A vacuum motor lies in the tower of a robot's station and must be held down in its saddle.
- The motor weighs 0.9 kg, is 90 mm across and turns at 30,000 rpm. It wears a rubber ring 18 mm long and 96.4 mm across its ribs.
- The saddle's two ribs grip that ring from below with a 95.6 mm bore, and end 18 mm under the motor's axis. This part grips the upper half.
- Two posts stand 56 mm to either side of the motor's axis. Their tops are 0.5 mm below the axis and have upright pilot holes of 2.3 mm.
- It must hold the motor's 9 N when the station is carried upside down, and keep the ring squeezed so that the motor doesn't hum against the frame.
- It is fitted from above, in a dry space.
- Yearly need: 60,000.

The job is a half ring with two feet. I mould it in ABS, drawn along the motor's axis, so that arch and feet need no slide.

The bore is 95.6 mm, the same as the saddle's. The ring's 96.4 mm ribs are thus squeezed above and below, by 0.3 to 0.4 mm a side; only between the saddle's ends and the arch is the ring free. The arch is 14 mm long, shorter than the ring, so it bears on rubber only. Its wall is 2.7 mm at one end and thins slightly with the draft.

The feet are 2.9 mm thick and rest on the posts. A round screw hole would lie across the mould's pull. I use slots 3.3 mm wide, open toward one end, which the mould forms directly and a 2.9 mm screw clamps just as well. The squeezed ring loads the two screws more than the motor's 9 N does. Six of its ribs, each 1.6 mm wide, lie under the arch; at a generous 1 MPa over 14 mm they push it up with some 85 N. Each screw then holds under 50 N, and the feet bend at about 11 MPa between the arch and the screw's head, 4 mm away. ABS bears both, so strength isn't the issue; the even squeeze is.

CAD program (build123d, mm):

```python
"""Motor strap."""

import math
from build123d import *

DRAFT = 1
MOTOR_AT = (66, 194)
MOTOR_D = 90
MOTOR_SCREWS = [(10, 130), (122, 130)]


def outline(corners, inset=0):
    """A polygon of corners (x, y) or (x, y, radius), moved inward by inset."""
    if sum(a[0] * b[1] - a[1] * b[0] for a, b in zip(corners, [*corners[1:], corners[0]])) < 0:
        corners = corners[::-1]
    runs = []
    for k, corner in enumerate(corners):
        before, here, after = (Vector(*corners[(k + i) % len(corners)][:2]) for i in (-1, 0, 1))
        u, v = (here - before).normalized(), (after - here).normalized()
        turn = math.atan2(u.cross(v).Z, u.dot(v))
        inward = Vector(-u.Y - v.Y, u.X + v.X).normalized()
        here += inward * (inset / math.cos(turn / 2))
        r = max(corner[2] - math.copysign(1, turn) * inset, 0) if len(corner) > 2 and corner[2] else 0
        reach = r * abs(math.tan(turn / 2))
        runs.append((here - u * reach, here + inward * math.copysign(r / math.cos(turn / 2) - r, turn), here + v * reach))
    edges = []
    for (a, middle, b), (c, _, _) in zip(runs, [*runs[1:], runs[0]]):
        edges += [Edge.make_three_point_arc(a, middle, b)] if (b - a).length > 1e-6 else []
        edges += [Edge.make_line(b, c)] if (c - b).length > 1e-6 else []
    return Face(Wire(edges))


def corners_of(x0, x1, y0, y1, r=0):
    (x0, x1), (y0, y1) = sorted((x0, x1)), sorted((y0, y1))
    return [(x0, y0, r), (x1, y0, r), (x1, y1, r), (x0, y1, r)]


def rect(x0, x1, y0, y1, r=0, inset=0):
    return outline(corners_of(x0, x1, y0, y1, r), inset)


def disc(d, x=0, y=0):
    return Face(Wire.make_circle(d / 2, Plane((x, y, 0)))).rotate(Axis((x, y, 0), (0, 0, 1)), 37)


def prism(sketch, start, end, draft=DRAFT, on="Z"):
    if on == "Y":
        start, end = -start, -end
    solid = Solid.extrude(sketch.moved(Pos(0, 0, start)), (0, 0, end - start))
    if draft:
        sides = [f for f in solid.faces() if abs(f.normal_at().Z) < 0.5]
        solid = solid.draft(sides, Plane((0, 0, start), z_dir=(0, 0, end - start)), draft)
    return solid.moved({"X": Plane.YZ, "Y": Plane.XZ, "Z": Plane.XY}[on].location)


def pad(sketches, start, end, draft=DRAFT, on="Z", mode=Mode.ADD):
    add([prism(s, start, end, draft, on) for s in (sketches if isinstance(sketches, list) else [sketches])], mode=mode)


def pocket(sketches, start, end, draft=DRAFT, on="Z"):
    pad(sketches, start, end, draft, on, Mode.SUBTRACT)


def trim(sketch, start, end, draft=DRAFT, on="Z"):
    pad(sketch, start, end, draft, on, Mode.INTERSECT)


def holes(points, d, start, end, draft=0, on="Z"):
    pocket([disc(d, *p[:2]) for p in points], start, end, draft, on)


r, span = MOTOR_D / 2 + 2.8, MOTOR_SCREWS[1][0] - MOTOR_AT[0]
with BuildPart() as part:
    pad([disc(2 * r + 5.4), rect(-span - 5, span + 5, -0.55, 2.35)], -7, 7, 0.55, "Y")
    holes([(0, 0)], 2 * r, -7, 7, -0.55, "Y")
    trim(rect(-span - 6, span + 6, -0.55, r + 4), -7, 7, 0.55, "Y")
    pocket([rect(x - 1.65, x + 1.65, -2, 4) for x in (-span, span)], 7, -1.65, 0.55, "Y")  # screw slots

result = part.part
```
